- A raised, threaded seat on the steel floor plate of a robot arm, for the plant's own light brackets.
- The brackets come with four M8 screws on a pattern of 100 x 50 mm. Their feet must stand at least 10 mm above the plate, clear of spilt water and granulate.
- The floor plate is 30 mm thick, of weldable mild steel. The free strip along its front is 175 mm deep, between the plate's edge and the next plate.
- The pad stays on for good, and the floor plate must not be drilled for it.
- Load: a bracket that someone may step on, about 1 kN.
- Two on each machine, 2,000 a year.

The pad has to be welded, since the floor plate may not be drilled, so it is of the same S235. Its thickness does two jobs: 12 mm lifts the bracket's foot clear of the wet, and gives an M8 screw nearly 1.4 diameters of thread. The threads run right through, which is simplest to tap. The floor plate then closes them below, so the bracket's screws may reach at most 11 mm into the pad, or they bottom before they clamp the foot.

The outline is 156 x 114 mm with corners of 6 mm. That leaves 28 mm beyond the screws along the length and 32 mm across, so a bracket's foot has a full seat and the weld's heat stays away from the threads. In the 175 mm strip, 61 mm remain: 23 mm in front of the pad and 38 mm behind it. The next plate is bolted on only after welding, so it is not in the torch's way.

It is a flat blank with four holes, so it is laser-cut and tapped. It is painted together with the floor plate, after welding.

The model, in FreeCAD:

```python
"""Floor pad."""

import FreeCAD as App
import Part
from FreeCAD import Vector


def four(da, db, a=0, b=0):
    return [(a - da, b - db), (a + da, b - db), (a + da, b + db), (a - da, b + db)]


PAD = (-78, 78, -57, 57, 6)  # a0, a1, b0, b1, corner radius
PAD_THICK = 12
PAD_TAPS = four(50, 25)
TAP_SIZE = 8
TAP_DEPTH = PAD_THICK + 3


def make_floor_pad():
    a0, a1, b0, b1, r = PAD
    pad = Part.makeBox(a1 - a0, b1 - b0, PAD_THICK, Vector(a0, b0, 0))
    upright = [e for e in pad.Edges if e.BoundBox.ZLength > PAD_THICK / 2]
    pad = pad.makeFillet(r, upright)
    holes = [Part.makeCylinder(TAP_SIZE / 2, TAP_DEPTH, Vector(a, b, PAD_THICK), Vector(0, 0, -1)) for a, b in PAD_TAPS]
    return pad.cut(holes)


result = make_floor_pad()
Part.show(result)
```
